Sixty of these are needed a year, three to each seabed camera stand, to hold the lifting lines well away from a turning camera. Each runs level and radially from an aluminium base plate whose rim is 100 mm from the stand's centre; it may begin no nearer than 80 mm and must end within 375 mm, and it carries an aluminium lifting eye whose 12 mm wide foot spans 295 to 327 mm from the centre, with its underside 18.5 mm above the plate's top. The eye is pulled with 150 N along a line leaning 20 degrees inward, a person may press down on it with 200 N, and everything is used in sea water.

The hand on the eye is the worst load: 200 N × 217 mm to the plate's rim is 43 N m. A 22 x 4 mm tube of 6061-T6, 248 mm long, bears about 55 MPa there, half of what the alloy yields at once welded.

Two flats are side-milled, because a round tube gives a weld only a line to sit on. The lower one is 1.5 mm deep and laps the plate for 20 mm. The upper one, at the tip, is 2 mm deep and so 12.6 mm wide, which just carries the eye's 12 mm foot. A 2 mm wall would be cut right through there.

Both flats run out in an 8 mm radius, the shape a 16 mm cutter leaves, so neither ends in a sharp notch. The tip is faced and chamfered 0.8 mm.

The model, in CadQuery:

```python
"""Arm. The origin is on the tube's axis at the root, 80 mm from the stand's centre and 9.5 mm above the plate's top; x runs outward and z up."""

from math import sqrt
import cadquery as cq

BASE_R = 100
PIPE_D, PIPE_WALL = 22, 4
ARM_ROOT = 80  # from the stand's centre; leaves room for a 5 mm bead between the arm and the motor case that stands on the plate
ARM_TIP, ARM_EDGE = 328, 0.8
ARM_SEAT, ARM_RUN_OUT = 1.5, 8  # flat on which the arm lies on the plate
ARM_L = ARM_TIP - ARM_ROOT
EYE_D = 28
EYE_SINK, EYE_BACK = 2, 11  # into the arm, and in from its tip
EYE_BLEND = 8  # the radius in which its foot runs out along the arm
EYE_FOOT = sqrt((EYE_D / 2 + EYE_BLEND) ** 2 - (EYE_D / 2 - EYE_SINK - EYE_BLEND) ** 2)

seat, floor = BASE_R - ARM_ROOT, ARM_SEAT - PIPE_D / 2
flats = (
    cq.Workplane("XZ")
    .moveTo(seat / 2, floor - ARM_RUN_OUT)
    .slot2D(seat + 2 * ARM_RUN_OUT, 2 * ARM_RUN_OUT)
    .moveTo(ARM_L - EYE_BACK, PIPE_D / 2 - EYE_SINK + ARM_RUN_OUT)  # flat for the eye
    .slot2D(2 * EYE_FOOT + 2 * ARM_RUN_OUT, 2 * ARM_RUN_OUT)
    .extrude(PIPE_D, both=True)
)
arm = (
    cq.Workplane("YZ")
    .circle(PIPE_D / 2)
    .circle(PIPE_D / 2 - PIPE_WALL)
    .extrude(ARM_L)
    .faces(">X")
    .edges()
    .chamfer(ARM_EDGE)
    .cut(flats)
)

result = arm
```
